- The pivot bearing at the root of a tyre changer's swing arm.
- Pin: upright, 29.9 mm diameter, fixed between two brackets whose inner faces are 96 mm apart.
- Arm: a steel tube 50 mm wide and 80 mm high, joined to the sleeve's side at mid-height. Its end is shaped to suit.
- Load: up to 5 kN horizontally at the head, roughly in line with the arm, 470 mm out and as much as 460 mm below the sleeve's middle.
- Motion: swung by hand through 97 degrees, for every wheel.
- The head should not sag noticeably from play at the pin.
- Garage damp; 1,000 a year.

Play at the pin is magnified at the head, so the sleeve fills the gap between the brackets: 95.4 mm long, with 0.3 mm free at each end. The bore is 30 mm. Its 0.1 mm of clearance lets the head sag by about 0.5 mm at 470 mm; a sleeve of half the length would double that.

The pull at the head puts a moment of 2.3 kN m on the bore, or about 50 MPa at its ends. For slow swinging by hand I accept steel on steel, without a bush, but not dry: in a damp garage the bare bore would rust and gall. The pin goes in greased, and oil dripped into the gap at the sleeve's top keeps it so.

Outside I choose 56 mm. That is wider than the 50 mm arm, so both side walls of the tube land on the round and can be welded there. The 13 mm wall helps the bore to stay round under the weld's heat and pull.

It is thick S235 tube, faced and bored to 29.7 mm, then welded to the arm. After that a 30 mm reamer brings the bore to size and trues whatever the weld has pulled, and the bore is plugged while sleeve and arm are painted: a coat of 0.05 mm all round would use up the whole clearance.

CAD program (CadQuery, mm):

```python
"""Arm sleeve."""

import cadquery as cq

COLUMN_TOP = 1276
BRACKET_Z = 1164
BRACKET_T = 8
PIN_HALF = (COLUMN_TOP - BRACKET_Z) / 2 - BRACKET_T  # its bolts clamp the pin between the brackets
SLEEVE_D = 56

result = (
    cq.Workplane("XY")
    .circle(SLEEVE_D / 2)
    .circle(30 / 2)
    .extrude(PIN_HALF - 0.3, both=True)
    .faces("|Z")
    .edges()
    .chamfer(1)
)
```
